A tilting ball-thrower head hangs on two stub pins, one in each side plate, because balls of up to 75.5 mm pass between them. Measured outward from the plate's inner face, the 3 mm aluminium plate has an 8 mm hole, and a ball bearing of 8 mm bore and 5 mm width sits from 20.9 to 25.9 mm with a spacer before it. The bearing must not creep along the pin. An angle sensor, whose face is at 32.5 mm, reads a magnet of 4 mm diameter and 2 mm length on the end of one pin; the two pins are to be interchangeable. Passing balls leave 4 mm inside the plate. The head tilts through 50° outdoors, and gear and throw together load the bearing with up to 300 N. The yearly need is 800.

The pin is a cantilever: the bearing's middle is 20.4 mm outside the plate. At 300 N the moment is 6,120 N mm, and an 8 mm section sees 6,120/50.3 = 122 MPa, about half the yield of 303 stainless. This steel also resists damp and, being practically non-magnetic, leaves the sensor magnet's field alone.

I turn it from bar. The first 3 mm are 8.03 mm across, for a press fit in the plate, and a head of 12 by 2 mm stops it while staying clear of the balls. From there the shank is 8 mm.

A relief of 6.4 mm diameter, from 24.4 to 26.4 mm, ends the bearing seat and gives the thread a run-out. The M8 end beyond it takes a thin nut that clamps the bearing over a shim. The pin ends at 31 mm with a 4.1 mm pocket, 2 mm deep, which puts the magnet 1.5 mm from the sensor.

CAD program (CadQuery, mm):

```python
"""Pivot pin. Pressed into the head plate; its end is threaded M8 and holds the encoder's magnet."""

import cadquery as cq

PLATE_T = 3
PIVOT_BEARING = (8, 16, 5, 10.6)
PIN_L = 31
PIN_HEAD = (12, 2)
PIN_RELIEF = (6.4, 24.4)
PIN_PRESS = 0.03
MAGNET_SEAT = (4.1, 2)


r, (head, high), (neck, relief) = PIVOT_BEARING[0] / 2, PIN_HEAD, PIN_RELIEF
shank = [(r + PIN_PRESS / 2, 0), (r + PIN_PRESS / 2, PLATE_T), (r, PLATE_T + 0.5), (r, relief), (neck / 2, relief), (neck / 2, relief + 2), (r, relief + 2),
         (r, PIN_L - 0.8), (r - 0.8, PIN_L)]
pin = (
    cq.Workplane("XZ")
    .polyline([(0, -high), (head / 2 - 0.5, -high), (head / 2, 0.5 - high), (head / 2, 0), *shank, (0, PIN_L)])
    .close()
    .revolve(360, (0, 0, 0), (0, 1, 0))
    .faces(">Z")
    .workplane(origin=(0, 0, PIN_L))
    .hole(MAGNET_SEAT[0], MAGNET_SEAT[1])
)

result = pin
```
